Seals one side of a floating ball in a vacuum valve; 4,000 a year.

From the ball's centre, along the pipe:
- ball 40 mm across, bore 25 mm; its sealing band may reach no further out than 15 mm radius, where a slot in the shut ball begins;
- body pocket 44 mm wide, floor at 13.5, opening into a 42 mm cavity;
- end cap: face at 18, with a recess in it 35 mm wide, floor at 19.25;
- an O-ring, 30 × 1.8, seals the seat's back in that recess and wants 25% squeeze;
- a second O-ring, 43.7 × 1.8, lies round the seat's rim. Gas between the two must be able to escape to the cavity.

The ball must be preloaded without a spring. At 16 bar it pushes with about 1,060 N. Dry, no grease, -30 to 150 °C.

Running dry against a polished ball calls for a soft, slippery material: virgin PTFE, turned from tube and drilled.

The front is a spherical band to fit the ball, from the 26 mm bore out to 14.5 mm radius. A heel, 30.2 mm across, stands on the cap's recess floor and sets the seat 0.1 mm into the ball. That squeeze is the preload. The O-ring stretches onto the heel and sits in 1.35 mm between seat and cap, so it is squeezed 25% and pushes the seat on as it wears.

The rim is 43.9 mm across, 0.1 mm under its pocket, and stays 0.2 mm off the pocket floor, so only the ball takes the load.

A 1.5 mm hole at 19.5 mm radius vents the room between the two O-rings.

At 16 bar the band carries 1,060 / 130 = 8 MPa. PTFE creeps at that when hot, so full pressure suits room temperature only.

The part in build123d (millimetres):

```python
"""Seat."""

from build123d import *

EDGE = 0.5
PLAY = 0.1
SNUG = 0.04  # what is clamped tight is drawn so far into its mate
CORD_DEPTH = 1.35
POCKET_D = 44
POCKET_FLOOR = 13.5
SPIGOT_END = 18
HEEL_D = 30.2  # of the seat; its O-ring is stretched onto it
CAP_FLOOR = SPIGOT_END - PLAY + CORD_DEPTH
BALL_D = 40
SEAT_BORE, SEAT_D, SEAT_FRONT = 26, POCKET_D - PLAY, POCKET_FLOOR + 2 * PLAY
SEAT_BACK, HEEL_END = CAP_FLOOR - CORD_DEPTH, CAP_FLOOR + SNUG
SEAT_VENT_D, SEAT_VENT_AT = 1.5, 19.5
SQUEEZE = 0.1  # of each new seat between ball and cap; its O-ring follows wear and shrinkage
UP = (Align.CENTER, Align.CENTER, Align.MIN)


def boss(d, low, high, mode=Mode.ADD):
    """Adds a round on the z axis, between two heights, to the part being built."""
    with Locations((0, 0, low)):
        Cylinder(d / 2, high - low, align=UP, mode=mode)


def bore(d, low, high):
    boss(d, low, high, Mode.SUBTRACT)


with BuildPart() as seat:
    boss(SEAT_D, SEAT_FRONT, SEAT_BACK)
    chamfer(seat.edges().sort_by(Axis.Z)[0], EDGE)
    boss(HEEL_D, SEAT_BACK, HEEL_END)
    bore(SEAT_BORE, 0, HEEL_END)
    with Locations((0, 0, SNUG - SQUEEZE)):
        Sphere(BALL_D / 2, mode=Mode.SUBTRACT)
    with Locations((0, SEAT_VENT_AT)):
        bore(SEAT_VENT_D, 0, SEAT_BACK)  # lets the room between the two O-rings pump down

result = seat.part
```
